Upright wall of a bench bread slicer of about 71 kg. It carries half the body and the drive. Positions are (back from the front edge, up from the bench) in mm.

- Cross bars butt against the inner face, with M8 screws at (74.4, 575.4) and (174.3, 261.9), and M6 at (311.5, 403.3), (408.7, 492.7) and (195.3, 583.9).
- Bearing housing at (282, 230): 52 mm pilot, three M6 screws on a 33 mm radius, one straight above the centre.
- Pulley axle: M16 stud at (188, 131), putting a reversing 29 N m on the wall.
- An 8 mm guide stem slides through at (14, 175) without turning. Its flat, 3.1 mm off axis, faces back and down at 45°. A post welded behind the wall bears it in an 8.2 mm bore.
- It stands on a floor sheet at height 26. M6 foot screws at 50 and 536 back, M5 screws at 120, 380 and 490, all 24 to 26 mm in from the outer face.
- The bread bed rises at 45° from (0, 101); hands reach guides on it from 300 back.
- A hood between the walls closes the top, flush with the edge that runs through (0, 455), (-17, 477), (-17, 636) and (201, 636). Hood and covers screw to brackets welded to the inner face.
- Flour, daily wiping. 1,000 a year.

Everything here hangs on hole positions in one plane, so I cut the wall from a single 304 sheet by laser, which places all the holes in one go. At 1,000 a year a blanking tool wouldn't pay. I take 4 mm for stiffness round the axle; how far it flexes under the 29 N m is to be tested.

The only bend is a 35 mm flange along the bottom, with a 5 mm inside radius. It takes the screws of feet, floor and motor seat.

The pilot's hole is 52.2 mm, so the housing is located by its pilot and the three 6.5 mm holes only clamp it. The stem's hole is D-shaped, 0.2 mm clear of the flat, and the post's bore lets the stem shift 0.1 mm further off. So the guide can turn about 7° either way as it slides, which misses the brief. It needs a second, round stem 60 mm further up the guide, through an 8.6 mm hole at (56.4, 217.4). The play of the two, 0.4 mm over 60 mm, then lets it turn less than half a degree.

Above the bed the outline drops into a V notch. Its rear edge runs 20 to 25 mm above the bed, which leaves room for a hand at the guides. The cut edges are deburred, as hands pass over them at the notch and in wiping. The plate is passivated after its brackets are welded on.

The model, in CadQuery:

```python
"""Left side."""

import math
import cadquery as cq

HALF_W, SIDE_T, SIDE_BEND = 250, 4, 5
SHEET_T = 1.5
RUBBER_H = 25
RUBBER_X = 224
THIN_T = 1  # the floor sheet
BASE = RUBBER_H + THIN_T
DEPTH, TOP, CHIN, NOSE = 555, 636, 455, (-17, 477)
KNEE, EAR, NOTCH, CROWN = (DEPTH, 287), (404, 540), (299, 428), (201, TOP)
EAR_R, CROWN_R, BROW_R, NOSE_R = 28, 12, 28, 8
SOLE_W, SOLE_X, FEET_Y = 35, 226, (50, 536)  # flange under each side
FLOOR_SCREW_Y = 120
SLOPE, BED_Z = 45, 101
BED = cq.Location((0, 0, BED_Z), (1, 0, 0), SLOPE)
CHUTE = BED * cq.Location((0, 0, 1))  # the upper part of the bed lies 1 mm higher
TIE_D, TIE_S, ROD_D, CHUTE_ROD_S = 16, 237, 12, 434
CHUTE_SHAFT = (566, -13)
RAIL_D = 8
STEM_AT = (14, 175)
STEM_FLAT = 3.1  # from the axis, on the underside; a D-shaped hole in the side limits how far the rail turns
ROCKER, LEAN = (282, 230), 31
CUT = cq.Location((0, *ROCKER), (1, 0, 0), LEAN)
MAIN_V = 403
COMB_ROD = (108, 348)
CRANK = (188, 131)
HOUSING_BOLTS = 33
PILOT_D = 52
STUD_D = 16
SEAT_Y = 435
SEAT_SCREW = 55
SOLE_HOLES_Y = (SEAT_Y - SEAT_SCREW, SEAT_Y + SEAT_SCREW, FLOOR_SCREW_Y)


def polar(start, length, angle):
    return start[0] + length * math.cos(math.radians(angle)), start[1] + length * math.sin(math.radians(angle))


def yz(frame, a, b):
    return (frame * cq.Location((0, a, b))).toTuple()[0][1:]


BROW = (NOSE[0], TOP)
CROSS = [(yz(CUT, 0, MAIN_V), 8), (yz(BED, TIE_S, -SHEET_T - TIE_D / 2), 8), (yz(CHUTE, CHUTE_ROD_S, -SHEET_T - ROD_D / 2), 6), (yz(CHUTE, *CHUTE_SHAFT), 6), (yz(CUT, *COMB_ROD), 6)]

sole = BASE + SIDE_T + SIDE_BEND

# plate
side = (
    cq.Workplane("YZ")
    .polyline([(0, sole), (DEPTH, sole), KNEE, EAR, NOTCH, CROWN, BROW, NOSE, (0, CHIN)])
    .close()
    .extrude(SIDE_T)
)
for point, radius in ((EAR, EAR_R), (NOTCH, 2), (CROWN, CROWN_R), (BROW, BROW_R), (NOSE, NOSE_R)):
    side = side.edges(cq.selectors.NearestToPointSelector((SIDE_T / 2, *point))).fillet(radius)

# openings in the plate
for point, screw in CROSS:
    side = side.pushPoints([point]).circle(screw / 2 + 0.25).cutBlind(SIDE_T)
side = side.pushPoints([polar(ROCKER, HOUSING_BOLTS, angle) for angle in (90, 210, 330)]).circle(3.25).cutBlind(SIDE_T)
for point, d in ((CRANK, STUD_D + 0.3), (ROCKER, PILOT_D + 0.2)):
    side = side.pushPoints([point]).circle(d / 2).cutBlind(SIDE_T)

# D-shaped hole for the rail's stem
stem_r = (RAIL_D + 0.6) / 2
half = math.degrees(math.acos((STEM_FLAT + 0.2) / stem_r))
side = (
    side.moveTo(*polar(STEM_AT, stem_r, SLOPE - 90 + half))
    .threePointArc(polar(STEM_AT, stem_r, SLOPE + 90), polar(STEM_AT, stem_r, SLOPE - 90 - half))
    .close()
    .cutBlind(SIDE_T)
)

# bent flange
flange = (
    cq.Workplane("XZ")
    .moveTo(0, sole + 10)
    .lineTo(0, sole)
    .tangentArcPoint((SIDE_T + SIDE_BEND, BASE), relative=False)
    .lineTo(SOLE_W, BASE)
    .lineTo(SOLE_W, BASE + SIDE_T)
    .lineTo(SIDE_T + SIDE_BEND, BASE + SIDE_T)
    .tangentArcPoint((SIDE_T, sole), relative=False)
    .lineTo(SIDE_T, sole + 10)
    .close()
    .extrude(-DEPTH)
)
sole_holes = (
    cq.Workplane("XY", origin=(0, 0, BASE))
    .pushPoints([(HALF_W - SOLE_X, y) for y in SOLE_HOLES_Y])
    .circle(2.75)
    .extrude(SIDE_T)
)
feet_holes = (
    cq.Workplane("XY", origin=(0, 0, BASE))
    .pushPoints([(HALF_W - RUBBER_X, y) for y in FEET_Y])
    .circle(3.3)
    .extrude(SIDE_T)
)

result = side.union(flange).cut(sole_holes).cut(feet_holes)
```
